A robot vacuum cleaner takes commands from an infrared remote control through two openings in its round side wall. This part closes one opening and holds the receiver behind it. Radii are from the robot's vertical axis, z from the floor.

- Opening: 27.7 mm wide, z 26 to 38.6, in the upper shell, which is lowered onto the base at z 26
- On the robot's right the opening has no rear edge, but runs on into that of the charging jack's panel; the panel's side stands 14.8 mm from the window's middle at radius 145, and 13.9 mm at radius 140
- Outside to be flush with the wall: radius 145 at z 26, 144.4 at z 38.5
- Inner wall faces: shell radius 142.0 at z 38.5 and 141.8 at z 41.5; base radius 142.5 at z 26 and 141.8 at z 22.5
- Two ribs in the base, 9 mm either side of the middle, end at radius 140.0 and z 27
- Receiver: body 5 mm wide, front face at radius 140.6; 4 mm lens at z 33.3, tip at radius 142.4
- Passes infrared light, hides the receiver
- Indoor dust and knocks
- 200,000 a year

The shell comes down onto the base, so the two can trap the window and no fastener is needed. A head 3 mm high stands behind the shell and a foot 3.5 mm deep behind the base. The base's ribs end 0.3 mm behind the foot and keep it from falling inward.

I mould it in PC tinted to pass infrared, which is tough enough for an outside wall. The pane is about 1.9 mm thick and curved to continue the wall. It is 27.4 mm wide, which leaves 0.15 mm at each side where the shell is its neighbour. Toward the jack panel the gap is 1.1 mm at the outside and narrows to 0.2 mm at the inside.

Two cheeks on the back, 5.1 mm apart, take the 5 mm receiver. They overlap the front of its body by 0.4 mm and place it for gluing, with the lens close behind the pane. Head, foot and cheeks all draw along the line of sight, so the mould needs no slides.

The part in CadQuery (millimetres):

```python
"""Infrared window."""

import cadquery as cq

RADIUS = 145
SEAM = 26
WINDOW_W = 27.4
INSERT_TOP = 38.5
JACK_FACE = 142.4
SIDES = (1, -1)

MID_Z = (SEAM + INSERT_TOP) / 2


def insert_blank(width):
    """A pane flush with the wall; its head lies behind the shell and its foot behind the base."""
    pane = (
        cq.Workplane("XZ")
        .polyline([
            (RADIUS, SEAM), (144.45, INSERT_TOP), (141.6, INSERT_TOP), (141.45, INSERT_TOP + 3),
            (140, INSERT_TOP + 3), (140, INSERT_TOP - 1.6), (142.6, INSERT_TOP - 1.7),
            (143.1, SEAM + 1.7), (140.3, SEAM + 1.6), (140.3, SEAM - 3.5), (141.7, SEAM - 3.5), (142.1, SEAM),
        ])
        .close()
        .revolve(20, (0, 0, 0), (0, 1, 0))
        .rotate((0, 0, 0), (0, 0, 1), -10)
    )
    sides = (
        cq.Workplane("YZ", origin=(RADIUS - 8, 0, MID_Z))
        .rect(width, INSERT_TOP - SEAM + 12)
        .extrude(9)
    )
    return pane.intersect(sides)


# Cheeks that hold the receiver
cheeks = (
    cq.Workplane("YZ", origin=(JACK_FACE - 2.2, 0, MID_Z))
    .pushPoints([(side * (2.55 + 3.9) / 2, 0) for side in SIDES])
    .rect(3.9 - 2.55, INSERT_TOP - SEAM - 2)
    .extrude(3.2)
)

result = insert_blank(WINDOW_W).union(cheeks)
```
